- Carries a radio receiver's thin aerial wire up and away from a small drone's body.
- Datum: the tube's lower end, on its axis.
- Lower end: pushed 5 mm into a 2.85 mm socket in a soft block, up to a floor. The wire enters through a 2 mm passage in that floor.
- Upper end: a soft cap slides on. Its bore is 3.1 mm, with a 2.7 mm gripping bead.
- At least 40 mm of wire must be held outside the socket.
- The tube must not screen the radio signal, and it gets knocked in use.
- 4,000 a year.

Metal or carbon would screen the aerial, so the tube is polypropylene, which also bends under a knock where a brittle plastic would snap.

A plain round section is all that the job needs, so I saw it from extruded stock. The outside is 3 mm: 0.15 mm over the socket, which grips it, and 0.3 mm over the cap's bead. The 2 mm bore matches the wire passage below it and leaves a 0.5 mm wall.

The length is 53.5 mm. With 5 mm in the socket, 48.5 mm stands outside, against the 40 mm asked for. Both ends are cut square, so the tube can go in either way round.

The part in CadQuery (millimetres):

```python
"""Aerial tube."""

import cadquery as cq

TUBE_D = 3
TUBE_L = 53.5
TUBE_BORE = 2

result = (
    cq.Workplane("XY")
    .circle(TUBE_D / 2)
    .circle(TUBE_BORE / 2)
    .extrude(TUBE_L)
)
```
